Coils are wound tightly round the six teeth of a small stator, and at both ends the wire would cut itself on the steel. Something must lie between.

The core's end face is 34.9 mm outside and 18.2 inside. Its teeth are 4.5 mm wide, and its slots run from 9.9 to 15 mm radius with 2 mm mouths. Paper slot liners stand 2 mm out of each end and need backing there. At one end the housing narrows to 34 mm. A rotor 17.46 mm across passes through the middle.

The winding may reach 120 °C, carries up to 200 V, and is impregnated with resin afterwards. Both ends of 2,000 stators a year need one.

4,000 identical pieces a year justify a mould, and a flat plate keeps it simple: one section, 2 mm thick, that pulls straight out. PBT with 30% glass and a V0 rating keeps its shape at 120 °C under wound wire.

The plate repeats the core's teeth and slots, so it covers the steel under each end turn and backs the full 2 mm of paper. Its outside is 33.6, which clears the 34 mm housing by 0.2 all round. The 18.6 bore stays 0.2 behind the core's, so a slightly misplaced plate can't reach the rotor. The slot mouths are 4 mm wide. The impregnating resin bonds it, so it needs no clips, and either face can lie on the core.

The model, in OpenSCAD:

```openscad
// End insulator.

$fn = 96;

TEETH = 6;
TOOTH_W = 4.5;
SLOT_IN = 9.9;
SLOT_OUT = 15;
SLOT_R = 0.8;
SLOT_MOUTH = 2;
SLOT_FLOOR_R = 2;  // follows the rounded floor corners of the core's slots
INSULATOR_D = 33.6;
INSULATOR_BORE = 18.6;
INSULATOR_MOUTH = 4;
INSULATOR_T = 2;

// Two circles of radius r at x, each touching one side of the slot.
module slot_corners(x, r) {
    half = 180 / TEETH;
    y = x * tan(half) - (TOOTH_W / 2 + r) / cos(half);
    for (side = [-1, 1])
        translate([x, side * y])
            circle(r);
}

// The stator slot on the x axis.
module slot() {
    hull() {
        slot_corners(SLOT_IN + SLOT_R, SLOT_R);
        slot_corners(SLOT_OUT - SLOT_FLOOR_R, SLOT_FLOOR_R);
    }
}

module stator_face(outside, bore, mouth) {
    difference() {
        circle(d = outside);
        circle(d = bore);
        for (i = [0 : TEETH - 1])
            rotate((i + 0.5) * 360 / TEETH) {
                slot();
                translate([bore / 2, 0])
                    square([2 * SLOT_MOUTH, mouth], center = true);
            }
    }
}

// covers the teeth's ends and backs the liners' cuffs
linear_extrude(INSULATOR_T)
    stator_face(INSULATOR_D, INSULATOR_BORE, INSULATOR_MOUTH);
```
